When a pipe crawler runs into rubble or a displaced joint, its camera must not take the blow. Design the bumper that goes round the camera, low down.

Datum: the front axle's line on the floor, at the crawler's middle. The hull's nose is a flat face 38 mm ahead. Two mounting plates, 4 mm thick, stand on it with 8.2 mm holes at 51 mm each side and 47 mm up. Their rear faces lie on the nose.

The camera is a ball of 90 mm diameter, centred 137 mm ahead and 67 mm up. It turns in place, and is also lifted up and back, so nothing may lie above it. Behind it is a round housing of 86 mm diameter on the same height.

Stay within the 158 mm over the small wheels. The crawler weighs 16.7 kg, runs at up to 0.5 m/s and can push with 164 N. The part lives in sewage and gets scraped; 200 a year.

A single bent rod does this without a tool of its own. I use 8 mm stainless 304, which fits the mounts' holes and can be welded to them and passivated.

The rod leaves the nose straight, then spreads from 51 to 59 mm each side on its way forward, and closes in a shallow bow of 100 mm radius. The other bends have 14 mm. From their first bend the legs slope down, so that the middle of the bow lies 26 mm up, 21 mm below the mounts' holes. Its underside is then 22 mm up, level with the lowest point of the ball, and the camera can rise out of the loop. A rod bent flat would have its underside 43 mm up, and rubble or a step between these heights would get under it and strike the camera.

A head-on push comes on the middle of the bow. Taken as a bar on two supports 118 mm apart, it sees 164 × 118/4 over 50 mm³, about 97 MPa. 304 yields at about 215 MPa, so it holds a steady push.

A hit at full speed is harder: 16.7 × 0.5²/2 is 2.1 J. The same bar gives way at 4 × 215 × (8³/6)/118, about 620 N. The motors push on with 164 N meanwhile, so the hit can bend it by up to 2100/(620 − 164), about 4.6 mm.

The slope lets the push bend the legs too. Each takes half of it on an arm of 21 mm: 82 × 21/50, about 34 MPa, and about 130 MPa at 620 N. So the bow gives way first.

At the middle the rod stands 62 mm from the ball's centre. Less 45 for the ball and 4 for the rod, that leaves 13 mm. Bent flat, it would leave 1.6 mm, and a full-speed hit could drive it into the ball.

Seen from above, the rod reaches only just past the ball, which keeps the crawler short. A wall meets it 5.4 mm before the ball, just more than the 4.6 mm. The 0.8 mm between them is little, so the bend must be checked on a gauge. It is also all that is left after such a hit, as the bow stays bent, and the next one could then reach the ball. So the guard must be checked again after every hard hit, and replaced if it is bent.

CAD program (FreeCAD, mm):

```python
"""Lower guard: x runs across and y aft from the front axle; z = 0 is the height of the mounts' holes, 47 mm above the floor."""

import FreeCAD as App
import Part
from FreeCAD import Vector

Y = Vector(0, 1, 0)
NOSE_Y = -38
GUARD_D = 8
LOWER_GUARD = [(51, NOSE_Y, 0), (51, -64, 14), (59, -170, 14), (0, -188, 100)]  # half its corners: x, y, bend radius
FALL = 0.176  # for each mm forward of the first bends: 21 mm at the middle of the bow, so that nothing gets under it to the ball


def guard_corners(half):
    return half + [(-x, y, r) for x, y, r in half[-2::-1]]


def guard(half):
    corners = guard_corners(half)
    points = [Vector(x, y, min(0, FALL * (y - half[1][1]))) for x, y, _ in corners]
    ways = [(b - a).normalize() for a, b in zip(points, points[1:])]
    path = []
    here = points[0]
    for point, a, b, corner in zip(points[1:], ways, ways[1:], corners[1:]):
        radius = corner[2]
        cut = radius * (b - a).Length / (a + b).Length  # from the corner to the ends of its bend
        start, stop = point - a * cut, point + b * cut
        middle = point + (b - a).normalize() * (radius * (2 / (a + b).Length - 1))
        path.append(Part.LineSegment(here, start).toShape())
        path.append(Part.Arc(start, middle, stop).toShape())
        here = stop
    path.append(Part.LineSegment(here, points[-1]).toShape())
    rod = Part.Wire(Part.Circle(points[0], Y, GUARD_D / 2).toShape())
    return Part.Wire(path).makePipeShell([rod], True, False)


result = guard(LOWER_GUARD)
Part.show(result)
```
